A robot's turret must turn half a turn each way and then hit a solid stop. This part is the swinging stop on the fixed base; 300 are needed a year.

Datum: the pivot axis, with z = 0 at the base's flat top. The turret axis is parallel, 172 mm in front.

- The base has a vertical 30 mm bore, 45 mm deep and open below, where a 60 mm boss face can be reached.
- Beside the pivot, two flat walls 12 mm high limit the swing. Each is 17 mm from the pivot axis and leans 50.6° from straight back. Side walls stand 57 mm to each side.
- A finger on the turret pushes the part over. Its buffer faces are 54 mm apart, centred 207.5 mm from the turret axis at z = 30.5; its tip is at z = 18.
- The finger's buffer must meet the stop, at the end of its swing, about 0.6° past the half turn. The buffers are polyurethane, 12 mm thick, and the turret comes to rest as they give or, in a crash at full speed, only as the finger bends too.
- Load: 24 kN at the drive's peak torque. The finger bends at 46 kN, and this part must outlast it.

When the buffer meets the stop, the finger's centre must be about 2 mm past the middle. Half its width is 27 mm, so a pin of 13 mm radius has to stand 27 + 13 + 2 = 42 mm off centre. With the pin 52 mm from the pivot, that is a swing of 54°.

The plate is 16 mm thick, which leaves 2 mm under the finger. Its ends have radii of 17 and 14 mm, so its straight flank lies flat on the leaning wall instead of touching at a point.

The push acts 30.5 mm above the base and tips the part. A journal of 29.8 mm, the full depth of the bore, takes this: 46 kN × 30.5 mm on 2,598 mm³ is 540 MPa. The pin has 387 MPa at its root. The plate between them is loaded highest, at an estimated 950 MPa. That calls for 42CrMo4 hardened to 45 HRC, which yields at about 1,250 MPa.

It is milled from bar in two set-ups. The journal is 0.3 mm longer than the bore, so a screw and washer in its M12 end hold it without clamping it.

The model, in FreeCAD:

```python
"""Stop dog. Its journal carries the tipping moment into the base, and its flank lies flat on the notch's wall, so the finger gives way first. At the finger's 46 kN the plate
has 950 MPa at most of the 1250 that it bears at 45 HRC, the journal 540; the iron has 230 MPa in the bore and 100 on the wall."""

import math
import FreeCAD as App
import Part
from FreeCAD import Vector

LEAD_IN = 0.8
BOX_Z = 133
DOG_LENGTH = 52
DOG_R = 13
DOG_ENDS = (17, 14)
DOG_PLATE = 16
DOG_HEIGHT = 42
DOG_PIVOT = 30
DOG_PLAY = 0.2
DOG_FLOAT = 0.3
DOG_BOSS_Z = 88
DOG_TAPER = math.asin((DOG_ENDS[0] - DOG_ENDS[1]) / DOG_LENGTH)

DOG_JOURNAL = BOX_Z - DOG_BOSS_Z + DOG_FLOAT
DOG_TAP, DOG_TAP_PITCH, DOG_TAP_DEPTH = 12, 1.75, 24


def dog_plate():
    """Round at both ends, with straight flanks."""
    (big, small), (a, b) = DOG_ENDS, (math.sin(DOG_TAPER), math.cos(DOG_TAPER))
    big_top, big_bottom = Vector(big * a, big * b, 0), Vector(big * a, -big * b, 0)
    small_top = Vector(DOG_LENGTH + small * a, small * b, 0)
    small_bottom = Vector(DOG_LENGTH + small * a, -small * b, 0)
    edges = [
        Part.Arc(big_top, Vector(-big, 0, 0), big_bottom),
        Part.LineSegment(big_bottom, small_bottom),
        Part.Arc(small_bottom, Vector(DOG_LENGTH + small, 0, 0), small_top),
        Part.LineSegment(small_top, big_top),
    ]
    return Part.Face(Part.Wire([e.toShape() for e in edges]))


plate = dog_plate().extrude(Vector(0, 0, DOG_PLATE))
finger = Part.makeCylinder(DOG_R, DOG_HEIGHT - DOG_PLATE, Vector(DOG_LENGTH, 0, DOG_PLATE))

r = (DOG_PIVOT - DOG_PLAY) / 2
lead_in = Part.makeCone(r - LEAD_IN, r, LEAD_IN, Vector(0, 0, -DOG_JOURNAL))
journal = Part.makeCylinder(r, DOG_JOURNAL - LEAD_IN, Vector(0, 0, LEAD_IN - DOG_JOURNAL))
dog = plate.multiFuse([finger, journal, lead_in]).removeSplitter()

# The drill, and how deep it goes in a blind hole.
core = round(DOG_TAP - DOG_TAP_PITCH + 0.001, 1)
deep = DOG_TAP_DEPTH + 2.5 * DOG_TAP_PITCH
dog = dog.cut(Part.makeCylinder(DOG_TAP / 2, DOG_TAP_DEPTH, Vector(0, 0, -DOG_JOURNAL)))
dog = dog.cut(Part.makeCylinder(core / 2, deep, Vector(0, 0, -DOG_JOURNAL)))
dog = dog.cut(Part.makeCone(core / 2, 0, 0.18 * core, Vector(0, 0, deep - DOG_JOURNAL)))

result = dog.removeSplitter()
Part.show(result)
```
